The earth contact of a cable connector is a brass tube, 9.5 mm outside, slit into four tines that grip a 7 mm pin. Brass relaxes with time, so something must keep pressing the tines inward.
- Seat: a groove round the tines, floor 8.9 mm in diameter, 4.2 mm wide, its front edge 1.4 mm behind the tube's end.
- Motion: each tine moves out 0.1 mm when the pin enters.
- Surroundings: the tube floats in a 10.2 mm bore, and nothing may catch there.
- It goes on over the finished tube and stays without fixings.
- Damp air; plugged and unplugged daily.
- 50,000 a year.

The groove is only 0.3 mm deep and the tube floats, so the spring has to lie flush. A strip 0.3 mm thick fills the depth exactly, leaving the outside at 9.5 mm.

I roll it from stainless spring steel 301, which keeps its force in damp air and needs no plating. It is rolled tighter than it sits, so it presses on the tines even with no pin in place.

The strip is 4 mm wide, leaving 0.2 mm of side play in the groove. It wraps 300 degrees, enough to bear on all four tines. The remaining gap lets it open over the tube and snap into the groove, whose walls then hold it. Each end runs on straight for 0.4 mm and stands out by less than 0.05 mm, well clear of the bore.

The part in CadQuery (millimetres):

```python
"""Earth spring, drawn as it sits in the groove; it is rolled tighter than this.

Its front edge is at z = 0, 1.5 mm behind the tube's end.
"""

import cadquery as cq

EARTH_PIN = 7
TINE_WALL = 1.25
CLIP_T = 0.3
CLIP_W = 4
CLIP_WRAP = 300
CLIP_END = 0.4


def sleeve_r(pin):
    return pin / 2 + TINE_WALL


pin = EARTH_PIN

r = sleeve_r(pin)
clip = (
    cq.Workplane("XZ")
    .polyline([(r - CLIP_T, -CLIP_W), (r, -CLIP_W), (r, 0), (r - CLIP_T, 0)])
    .close()
    .revolve(CLIP_WRAP, (0, 0), (0, 1))
)

# straight ends, tangent to the wrap
end = cq.Workplane("XY").box(CLIP_T, CLIP_END, CLIP_W, centered=False)
first_end = end.translate((r - CLIP_T, -CLIP_END, -CLIP_W))
last_end = end.translate((r - CLIP_T, 0, -CLIP_W)).rotate((0, 0, 0), (0, 0, 1), CLIP_WRAP)

result = clip.union(first_end).union(last_end)
```
